- The sliding leg of an upright actuator, between a plastic foot and the carrier of a ball nut.
- Datum: the lower face, which rests on the foot's shoulder. The carrier's seat is at 159 mm.
- Foot: male thread M32 x 1.5 on a spigot 14 mm long.
- Carrier: a 40 mm pilot bore over the last 4 mm below the seat, then a bore 11 mm deep above it, with a female thread M36 x 1 over the first 9 mm.
- Two lined bushes, 40 mm in bore, run between heights 33 and 147, and up to 149 when a hard stop squeezes the lower buffer; a polyurethane wiper runs below them.
- Inside: a nut body of 28 mm diameter reaches down to 136, and a 29.7 mm steady slides between 59 and 131.
- Load: 1,045 N in use, 6 kN at a stop; 470 N sideways at the foot, 112 mm below the bushes.
- Speed 400 mm/s, for hours. Both threads must be tightened by hand tool.
- 1,200 a year.

The bushes and wiper need a hard, smooth surface, and the nut and steady need a hollow inside. So the rod is drawn C45 tube, turned, then ground and hard-chromed to 39.92 mm. That leaves 0.08 mm of play in the bushes.

A 30 mm bore suits the steady and leaves a 5 mm wall. Sideways, 470 N x 112 mm on a section modulus of 4,250 mm³ gives 12 MPa.

At the top, the ground outside pilots in the carrier, because a thread alone would not centre it. The M36 x 1 spigot is 10 mm long with a 2 mm relief, so the shoulder seats and takes the push: 6 kN over 172 mm² is 35 MPa. The lower thread is 16 mm deep with a relief behind it, so the foot also seats on its shoulder.

A spanner must not grip the chrome. Two 4.2 mm holes at height 150 take a hook spanner, just above the bushes' normal travel. They begin at 147.9 mm, though, so a hard lower stop carries the bushes 1.1 mm over their edges. Sharp edges could scrape the lining there, so each hole has a 0.4 mm chamfer, smoothed after chroming. The chamfer begins at 147.5 mm, still 0.5 mm above the bushes' normal travel.

CAD program (CadQuery, mm):

```python
"""Rod. Its lower end is at z = 0."""

import cadquery as cq

LEAD_IN = 0.5
HOOK_HOLE = (4.2, 5)  # for a DIN 1810 B hook spanner: diameter, depth
HOOK_CHAMFER = 0.4  # smoothed after chroming, as a hard lower stop carries the bushes over it
RUN_OUT = 2
PAD_T = 1
CUP_PLATE_T = 4
CUP_FLOOR = 3
CUP_Z = PAD_T + CUP_PLATE_T
TIP_H = 19
TIP_CLEAR = 1
TIP_THREAD = 32
TIP_SPIGOT = 14
TIP_RELIEF = 3
TIP_Z = CUP_Z + CUP_FLOOR + TIP_CLEAR
ROD_Z = TIP_Z + TIP_H
TUBE_Z = 121  # rod fully out
ROD_D, ROD_PLAY, ROD_BORE = 40, 0.08, 30
ROD_THREAD, ROD_PITCH, ROD_SPIGOT, ROD_RELIEF, ROD_PILOT = 36, 1, 10, 2, 4
GUIDE_L = 70
LOW_BUFFER, BUFFER_SEAT = (56, 49, 10), 2  # outside, bore, height: a stop at full speed squeezes it 2 mm
CARRIER_BARREL = 18
BUFFER_H = GUIDE_L - BUFFER_SEAT
CARRIER_H = BUFFER_H + LOW_BUFFER[2] + RUN_OUT  # underside of its flange
ROD_L = TUBE_Z + CARRIER_H - CARRIER_BARREL + ROD_PILOT - ROD_Z  # up to its shoulder
ROD_HOOK_Z = ROD_L - ROD_PILOT - 5  # between carrier and bushes


def turned(points):
    """The half section (diameter, z) of a round piece."""
    return cq.Workplane("XZ").polyline([(d / 2, z) for d, z in points]).close()


def hook_holes(diameter, z):
    return [((side * diameter / 2, 0, z), (side, 0, 0)) for side in (-1, 1)]


d, top, root = ROD_D - ROD_PLAY, ROD_L + ROD_SPIGOT, ROD_THREAD - 1.5 * ROD_PITCH
rod = turned([(TIP_THREAD + 1, 0), (d - 2, 0), (d, 1), (d, ROD_L - LEAD_IN), (d - 1, ROD_L), (root, ROD_L), (root, ROD_L + ROD_RELIEF),
              (ROD_THREAD, ROD_L + ROD_RELIEF), (ROD_THREAD, top - 0.8), (ROD_THREAD - 1.6, top), (ROD_BORE + 1, top), (ROD_BORE, top - LEAD_IN),
              (ROD_BORE, TIP_SPIGOT + 2 + TIP_RELIEF), (TIP_THREAD + 0.4, TIP_SPIGOT + 2 + TIP_RELIEF), (TIP_THREAD + 0.4, TIP_SPIGOT + 2),
              (TIP_THREAD, TIP_SPIGOT + 2), (TIP_THREAD, LEAD_IN)]).revolve(360, (0, 0, 0), (0, 1, 0))
for at, way in hook_holes(d + 2 * HOOK_CHAMFER, ROD_HOOK_Z):  # the countersink starts clear of the round surface
    rod = (
        rod.copyWorkplane(cq.Workplane(cq.Plane(origin=at, normal=way)))
        .pushPoints([(0, 0)])
        .cskHole(HOOK_HOLE[0], HOOK_HOLE[0] + 4 * HOOK_CHAMFER, 90, HOOK_HOLE[1] + 1 + HOOK_CHAMFER)
    )

result = rod
```
